Design the finger of a robot's two-finger gripper; both fingers are alike. All sizes count from its pivot, with the finger pointing down.

A steel tang, 7 mm in the plane of motion and 6 mm thick, reaches 42 mm down and has a 3.2 mm cross hole at 25. The other finger's pivot is 24 mm away. Rubber pads 2 mm thick will line the gripping side and should just meet when shut.

The finger swings outward by 45 degrees. Above it, the side plates that hold the tang reach 9 mm below the pivot, with rounded ends, and the drive's case has a corner 15 mm outward and 4 mm down. The housing's mouth, 13 mm below the pivot, is 54 mm wide and ends 24.5 mm outward. The housing's underside rounds up toward its outside with a 12 mm radius, so that end of the mouth lies only 12.1 mm below the pivot. Behind the finger, no fingertip may get in there at any angle.

It must hold bottles and handles up to 55 mm across, and press with 65 N at 53 mm below the pivot. A finger that meets something alone takes up to 189 N there. Reach about 80 mm. 200 a year.

The shape is full and rounded, with a slot and a hollow inside, and only 200 are needed. Sintered PA12 suits that, and the steel tang carries the bending.

The gripping face lies 10 mm inward of the pivot, so two 2 mm pads meet in the middle. A V, 32 mm long and 9 mm deep, centres round objects. With 16 mm long pads on its flanks, it takes a cylinder up to 57 mm across.

The top is a barrel of 24 mm radius about the pivot and 52 mm wide. As the finger swings, it rolls in the housing's mouth and leaves a gap of about 4 mm at most behind it, too narrow for a fingertip. But as the finger opens, its back closes on the housing's rim to less than 1 mm, and can crush a fingertip there: the drive's 10 N m (189 N at 53 mm) give about 410 N at 24.5 mm. Beside the mouth, its shoulders also close on the housing's underside, to about 5 mm and as near as 10 mm outward, where that torque gives 1000 N. So the drive's designer is asked to limit it to 1 N m at the finger while opening. That leaves about 40 N at the rim and 100 N beside the mouth, under the 140 N that ISO/TS 15066 allows on a finger, and lifting the finger itself takes less than 0.1 N m. The drive's worm gear would hold a caught fingertip fast, so the drive is also to turn back a little if it stalls on the way. The barrel starts 11 mm below the pivot, clear of the side plates, and a 4 mm radius groove lets the drive's corner pass at full opening.

The slot has 0.25 mm of room round the tang, and a spring pin through a 3 mm hole holds it. A 16 mm hollow behind the tang saves weight. It opens into the slot, so the loose powder comes out.

The part in build123d (millimetres):

```python
"""Finger."""

import math
from bisect import bisect
from itertools import accumulate
from build123d import *

X = Vector(1, 0, 0)
CUT = Mode.SUBTRACT
LEVER_HALF = 3
KNUCKLE, KNUCKLE_TOP, KNUCKLE_RELIEF = (24, 52, 14), -11, 8  # radius, width and edge of the barrel by which each finger rolls in the hood's mouth
TANG = (7, 42)
FINGER_ROWS = [(-79, 23, 0), (-74, 27, 7), (-64, 31.5, 15), (-52, 35, 21), (-42, 36, 21.5), (-32, 35, 14), (-24, 31.5, 6), (-18, 27.5, 1.5), (-14, 24, -1)]  # z from the pivot, half width, back
FINGER_CORE, FINGER_CORE_AT = (16, 38), (8, -45)  # each finger is hollow behind its lever: diameter, length; y, z
TANG_ROOM, TANG_PIN, TANG_PIN_Z = 0.25, (3, 20), -25  # a spring pin keeps each finger on its lever
FINGER_FACE = -10
HOLLOW_Z, HOLLOW_HALF, HOLLOW_DEEP = -53, 16, 9


def section(x, y0, y1, z0, z1, n, mid, slope, side):
    """The outline across X at x: y0 to y1 wide at height mid, z0 to z1 high. n: 2 an ellipse, 3 full, 6 nearly square; (above, below) if they differ. Both halves lean in from mid by slope, the draft."""
    y, half, edges = (y0 + y1) / 2, (y1 - y0) / 2, []
    for high, power in zip((z1 - mid, z0 - mid), n if isinstance(n, tuple) else (n, n)):
        if abs(high) < 1e-6:
            edges.append(Edge.make_line((x, y1, mid), (x, y0, mid)))
            continue
        lean = min(slope * abs(high), 0.6 * half)
        turns = [k * math.pi / 400 for k in range(401)]
        rise = [abs(math.sin(t)) ** (2 / power) if 0 < k < 400 else 0 for k, t in enumerate(turns)]
        fine = [Vector(x, y + (half - lean * r) * math.copysign(abs(math.cos(t)) ** (2 / power), math.cos(t)), mid + high * r) for t, r in zip(turns, rise)]
        run = [0, *accumulate((b - a).length for a, b in zip(fine, fine[1:]))]
        spots = [(bisect(run, s := run[-1] * k / 12) - 1, s) for k in range(1, 12)]
        points = [fine[0], *(fine[i] + (fine[i + 1] - fine[i]) * ((s - run[i]) / (run[i + 1] - run[i])) for i, s in spots), fine[-1]]
        ways = [Vector(0, -lean, way * high).normalized() * (run[-1] / 12) for way in (1, -1)]
        edges.append(Edge.make_spline(points, ways, parameters=list(range(13)), scale=False))
    return Wire([edges[side < 0], Edge.make_line((x, y0, mid), (x, y1, mid))] if side else edges)


def rounded(s, depth, how):
    """Rows that close the end s over depth: a crowned "cap", or "flat" with an edge of that radius."""
    x, y0, y1, z0, z1, n, mid = s
    y, out = (y0 + y1) / 2, []
    for f in (0.12, 0.2, 0.3, 0.4, 0.5, 0.6, 0.7, 0.8, 0.87, 0.93, 0.97, 0.99, 1):
        size, edge, rise = (f, 0, f * f) if how == "cap" else (1, abs(depth) * (1 - f), 1 - math.sqrt(1 - f * f))
        out.append((x + depth * rise, y + (y0 - y) * size + edge, y + (y1 - y) * size - edge, mid + (z0 - mid) * size + edge, mid + (z1 - mid) * size - edge, n, mid))
    return out


def even(rows):
    """Rows at even steps, on curves that pass through the given ones and never overshoot them: a loft through uneven sections bulges."""
    flat = [(*r[:5], *(r[5] if isinstance(r[5], tuple) else (r[5], r[5])), r[6]) for r in rows]
    steps = [math.hypot(b[0] - a[0], max(abs(v - u) for u, v in zip(a[1:5], b[1:5]))) for a, b in zip(flat, flat[1:])]
    rates = [[(v - u) / h for u, v in zip(a, b)] for a, b, h in zip(flat, flat[1:], steps)]
    slopes = [rates[0], *([2 * p * q / (p + q) if p * q > 0 else 0 for p, q in zip(a, b)] for a, b in zip(rates, rates[1:])), rates[-1]]
    out, count = [], min(max(round(sum(steps) / 15), 20), 40)
    for i in range(count):
        s, k = i * sum(steps) / (count - 1), 0
        while k < len(steps) - 1 and s > steps[k]:
            s, k = s - steps[k], k + 1
        t, h = s / steps[k], steps[k]
        r = [(1 + 2 * t) * (1 - t) ** 2 * a + t * (1 - t) ** 2 * h * p + t * t * (3 - 2 * t) * b + t * t * (t - 1) * h * q for a, b, p, q in zip(flat[k], flat[k + 1], slopes[k], slopes[k + 1])]
        out.append((*r[:5], (r[5], r[6]), r[7]))
    return out


def laid(rows, wall, start, end, past):
    rows = [(*r[:5], r[5] if len(r) > 5 else 2.5, r[6] if len(r) > 6 else (r[3] + r[4]) / 2) for r in rows]
    if wall:
        slope = lambda k, i: (rows[min(k + 1, len(rows) - 1)][i] - rows[max(k - 1, 0)][i]) / (rows[min(k + 1, len(rows) - 1)][0] - rows[max(k - 1, 0)][0])
        rows = [(r[0], *(r[i] + wall * math.hypot(1, slope(k, i)) * (1 if i % 2 else -1) for i in range(1, 5)), *r[5:]) for k, r in enumerate(rows)]
    for way, how in ((1, start), (-1, end)):
        first, rest = (rows[0], rows[1:]) if way > 0 else (rows[-1], rows[-2::-1])
        first = (first[0] + way * (wall if how else -past * bool(wall)), *first[1:])
        rows = ((rounded(first, way * max(how[0] - wall, 1), how[1]) if how else [first]) + rest)[::way]
    return even(rows)


def body(rows, wall=0.0, start=None, end=None, side=0, past=1.0, draft=0.0, at=Plane.XY):
    """A smooth solid along X through rows (x, y0, y1, z0, z1, n, mid); n and mid may be left off; mid = z0 (a flat bottom) is for solid bodies with square ends only.
    start, end: (depth, "cap" or "flat") closes that end inside the first or last x, round or with an edge radius, and the next row lies further in than depth; None cuts it square and leaves it open.
    With wall: the room inside, which runs past an open end. side: 1 or -1 gives only what lies above or below mid; a room then reaches 1 past it, so that a half shell is the one less the other. at: where X, Y and Z lie."""
    rows = [(*r[:6], r[6] - side * bool(wall)) for r in laid(rows, wall, start, end, past)]
    near = [(rows[max(k - 1, 0)], rows[min(k + 1, len(rows) - 1)]) for k in range(len(rows))]
    steep = [min(math.hypot(1, max(abs(b[1] - a[1]), abs(b[2] - a[2])) / (b[0] - a[0])), 4) for a, b in near]
    return Solid.make_loft([at * section(*r, math.tan(math.radians(draft)) * s, side) for r, s in zip(rows, steep)])


UPRIGHT = Plane(origin=(0, 0, 0), x_dir=(0, 0, 1), z_dir=(0, 1, 0))


def block(xs, ys, zs):
    return Solid.make_box(*(abs(b - a) for a, b in (xs, ys, zs)), Plane((min(xs), min(ys), min(zs))))


def peg(at, along, d, length):
    return Solid.make_cylinder(d / 2, length, Plane(at, z_dir=along))


def slab(xs, ys, zs, mode=Mode.ADD):
    add(block(xs, ys, zs), mode=mode)


def rods(spots, along, d, length, mode=Mode.ADD):
    add([peg(at, along, d, length) for at in spots], mode=mode)


rows, half = [(z, -w, w, FINGER_FACE, back, 2.6, FINGER_FACE) for z, w, back in FINGER_ROWS], TANG[0] / 2 + TANG_ROOM
r, wide, edge = KNUCKLE
barrel = peg((-wide / 2, 0, 0), X, 2 * r, wide)
with BuildPart() as finger:
    add(body(rows, at=UPRIGHT))
    add(barrel.fillet(edge, barrel.edges().filter_by(GeomType.CIRCLE)) & block((-wide, wide), (FINGER_FACE, wide), (KNUCKLE_TOP, -wide)))
    rods([(-wide, KNUCKLE_RELIEF, KNUCKLE_TOP)], X, KNUCKLE_RELIEF, 2 * wide, CUT)  # it passes the servo's corner
    for back, low in ((half, -TANG[1] - TANG_ROOM), (KNUCKLE_RELIEF, KNUCKLE_TOP - KNUCKLE_RELIEF / 2 - 1)):  # the lever's slot and its lead-in
        slab((-LEVER_HALF - TANG_ROOM, LEVER_HALF + TANG_ROOM), (-half, back), (0, low), CUT)
    rods([(-40, 0, TANG_PIN_Z)], X, TANG_PIN[0], 80, CUT)
    rods([(-FINGER_CORE[1] / 2, *FINGER_CORE_AT)], X, *FINGER_CORE, CUT)
    with BuildSketch(Plane.YZ):
        Polygon((FINGER_FACE, HOLLOW_Z + HOLLOW_HALF), (FINGER_FACE, HOLLOW_Z - HOLLOW_HALF), (FINGER_FACE + HOLLOW_DEEP, HOLLOW_Z), align=None)
    extrude(amount=40, both=True, mode=CUT)

result = finger.part
```
